- Housing for a 300 mm ball-screw axis. It lies along a robot's arm, mounted on an upright wall, and moves the vertical axis.
- Datum: middle of the mounting face at the motor end; x down, y along, z out from the wall. End pieces close it at y 0 and 432.
- Wall: M4 screws at x ±16.5, y 60, 220 and 380. A 3 mm hole and a slot at x 16.5, y 30 and 350 locate it.
- Guide rail: 24 mm wide, foot at z 5, M4 screws at 40 mm pitch reaching 4 mm deeper. Blocks 40 wide, from z 8.4 up to 19.
- Carriage: 32.6 wide above z 28, 26.6 above z 33.5; wings at z 40.4. Ball screw at z 30.
- End pieces: M3 screws at x ±19.75, z 31 and x ±16.5, z 4.
- Sensors underneath at y 66, 88 and 380, z 27.5, on M3 screws.
- Spare M3 threads on top at y 16, 104, 377 and 400, z 27.5.
- Load: 88 N, 140 mm out from the wall.
- 60 a year, and 60 more, 216 mm long, for the vertical axis.

One die can serve two axes here, which settles the process. The base is extruded in 6063-T6 as a channel 48 mm wide and 40 high, then milled on its mounting face, rail seat and ends, and anodised. From solid bar, (1,920 - 560) / 1,920 = 71 % would become chips.

The guide blocks need 42 mm between the walls, so these are only 3 mm thick beside them, and 1.5 mm at the narrowest point. Above the blocks the channel closes to 34 mm, and the walls grow to 5.5 mm. The upper end screws and the sensors' threads go there.

The floor is 8 mm thick beside the rail, for the mounting threads and the lower end screws. Under the rail it is 5 mm, which takes the rail's M4 screws. The load tips the rail with 88 N x 0.14 m = 12.3 N m, or 12.3 / 0.012 = 1,030 N. Two screws with 4 mm of thread see 1,030 / (2 x 25 mm²) = 21 MPa.

Two 3 mm dowels are pressed into the floor, 320 mm apart, so the axis returns to its line after removal.

The model, in FreeCAD:

```python
"""Y base."""

import math
import FreeCAD as App
import Part
from FreeCAD import Vector

RIGHT, LEFT, BACK, FRONT, UP = Vector(1, 0, 0), Vector(-1, 0, 0), Vector(0, 1, 0), Vector(0, -1, 0), Vector(0, 0, 1)
SIDES = (-1, 1)
COARSE = {2.5: 0.45, 3: 0.5, 4: 0.7, 5: 0.8, 6: 1, 8: 1.25, 10: 1.5}
DOWEL_FIT = 0.02  # pressed into one piece and a slip fit in the other
FLOOR = 5
FOOT_FLOOR = 8
GUIDE_WIDE, GUIDE_PITCH, GUIDE_BLOCK = 24, 40, 40  # size 12 wide miniature guide
RAIL_SEAT = GUIDE_WIDE + 0.04
FLAG_AT = 9
HOME_GAP = 22
SENSOR_BOLTS = (-7.3, 7.3)
SENSOR_DROP = 12.5
FLAG_WIDE = 14

# Section and fixings, shared with the vertical axis
HALF, SHOULDER, LEDGE, TOP = 24, 22.5, 19.5, 40
THROAT, LIP = 17, 14
PORTS = [(19.75, 31), (16.5, 4)]
PORT_D = 3
FOOT = 16.5
DOWEL = 3

# Y
LENGTH, AT, STROKE = 432, 294, (-230, 70)
FEET = (60, 220, 380)
DOWELS = (30, 350)
SPARE = (16, 104, 377, 400)


def mirrored(half):
    """A symmetric outline from its right half."""
    return half + [(-p[0], *p[1:]) for p in reversed(half)]


def outline(points):
    """A face in the xz plane through (x, z) or (x, z, corner radius)."""
    spots = [Vector(p[0], 0, p[1]) for p in points]
    corners = []
    for i, p in enumerate(points):
        spot = spots[i]
        if len(p) == 2:
            corners.append((spot, None, spot))
            continue
        radius = p[2]
        before = (spots[i - 1] - spot).normalize()
        after = (spots[(i + 1) % len(spots)] - spot).normalize()
        angle = before.getAngle(after) / 2
        reach = radius / math.tan(angle)
        middle = (before + after).normalize() * (radius / math.sin(angle) - radius)
        corners.append((spot + before * reach, spot + middle, spot + after * reach))

    edges = []
    for i, (start, middle, end) in enumerate(corners):
        if middle is not None:
            edges.append(Part.Arc(start, middle, end).toShape())
        following = corners[(i + 1) % len(corners)][0]
        edges.append(Part.LineSegment(end, following).toShape())
    return Part.Face(Part.Wire(edges))


def holes(shape, spots, way, d, depth):
    return shape.cut([Part.makeCylinder(d / 2, depth, Vector(*spot), way) for spot in spots])


def tapped(shape, spots, way, d, depth):
    """Blind threads, drilled two pitches deeper."""
    shape = holes(shape, spots, way, d, depth)
    return holes(shape, spots, way, round(d - COARSE[d], 2), depth + 2 * COARSE[d])


def ports(y):
    return [(side * x, y, z) for x, z in PORTS for side in SIDES]


def rail_holes():
    count = int((LENGTH - 20) // GUIDE_PITCH) + 1
    return [LENGTH / 2 + (n - (count - 1) / 2) * GUIDE_PITCH for n in range(count)]


def sensor_places():
    """The limit at the motor end, home, and the far limit. The flag's edge cuts a limit's beam at the end of the stroke, and stays in it as far as the bumpers."""
    first, last = (AT + FLAG_AT + end + side * FLAG_WIDE / 2 for end, side in zip(STROKE, SIDES))
    return first, first + HOME_GAP, last


def base_section():
    # The right half of the outside, from the mounting face to the lip
    flank = [(HALF, 0, 1), (HALF, LEDGE), (SHOULDER, LEDGE + 2.5, 7), (SHOULDER, TOP - 5), (SHOULDER - 3.5, TOP)]
    wall = GUIDE_BLOCK / 2 + 1
    inside = [(LIP, TOP), (LIP, TOP - 1.5), (THROAT, TOP - 5.5), (THROAT, 28), (wall, 24), (wall, FOOT_FLOOR, 0.5),
              (RAIL_SEAT / 2, FOOT_FLOOR), (RAIL_SEAT / 2, FLOOR)]
    return outline(mirrored(flank + inside))


z = TOP - SENSOR_DROP
base = base_section().extrude(BACK * LENGTH)
base = holes(base, [(0, y, 0) for y in rail_holes()], UP, 4, FLOOR)
base = tapped(base, [(s * FOOT, y, 0) for y in FEET for s in SIDES], UP, 4, FOOT_FLOOR)
base = holes(base, [(FOOT, y, 0) for y in DOWELS], UP, DOWEL - DOWEL_FIT, FOOT_FLOOR)
base = tapped(base, ports(0), BACK, PORT_D, 11.5)
base = tapped(base, ports(LENGTH), FRONT, PORT_D, 8)
base = holes(base, [(0, y + dy, z) for y in sensor_places() for dy in SENSOR_BOLTS], RIGHT, 3, HALF)
base = holes(base, [(0, y, z) for y in SPARE], LEFT, 3, HALF)

result = base
Part.show(result)
```
